A transformer end cover, with its cable box, weighs roughly 305 kg when it is slung into place. It then hangs plumb from an eye bolt on top of the box. While still bare, it is slung from that eye bolt and from two lifting points on its upper rim, each for a shackle or hook; from these two alone it would lean, because the box stands out in front. Design one piece that fits both left and right; there are two covers per unit and 300 units a year, so 1,200 pieces.

The rim is an arch of 500 mm radius on a steel flange 36 mm thick. From the arch's centre, the lifting points lie 260 mm to either side and about 459 mm up. Each piece stands on the rim, level with the flange's outer face. The flange's inner face is a machined joint and must stay free, as must the bolt heads that lie inside the rim.

Since slings rarely share a load evenly, let one point carry the whole weight: 305 × 9.81 = 3.0 kN, straight up. It stays on the transformer underground, in damp and dust.

A flat eye of 12 mm mild steel is ample here and welds easily to the flange. It is laser cut with its hole, so nothing has to be machined.

The head is round, with a radius of 33 mm, and the hole is 30 mm. The hole sits 6 mm above the centre of the head, which moves it away from the rim: 12.5 mm of steel lies between hole and arch, and 12 mm above the hole.

With the whole 3.0 kN on one ear, the steel over the hole shears at 3,000 / (2 × 12 × 12) = 10 MPa. The two sides, 17.4 mm each, pull at 3,000 / (2 × 17.4 × 12) = 7 MPa.

The foot is cut to the arch's 500 mm radius. It slants, because the rim falls away at about 30 degrees there, and it gives an even gap for welding. Turned over, the same piece fits the other side. At 12 mm thick it covers only a third of the flange's edge and stays well away from the joint face.

The model, in CadQuery:

```python
"""Cover ear. A lifting eye whose foot follows the cover's rim.

The origin is the centre of the round head, and +y is up; the arch's centre lies at x = -260, y = -453.
"""

import cadquery as cq

ARCH_R, ARCH_RISE = 500, 92  # the flange's arches, and their centres from the middle of the cover, from which EAR_Z is measured too
EAR_Y, EAR_Z, EAR_R, EAR_T, EAR_HOLE, EAR_HOLE_UP = 260, 545, 33, 12, 30, 6

arch = (
    cq.Workplane("XY")
    .moveTo(-EAR_Y, ARCH_RISE - EAR_Z)
    .circle(ARCH_R)
    .extrude(EAR_T)
)

ear = (
    cq.Workplane("XY")
    .moveTo(-EAR_R, -3 * EAR_R)
    .lineTo(EAR_R, -3 * EAR_R)
    .lineTo(EAR_R, 0)
    .threePointArc((0, EAR_R), (-EAR_R, 0))
    .close()
    .moveTo(0, EAR_HOLE_UP)
    .circle(EAR_HOLE / 2)
    .extrude(EAR_T)
    .cut(arch)
)

result = ear
```
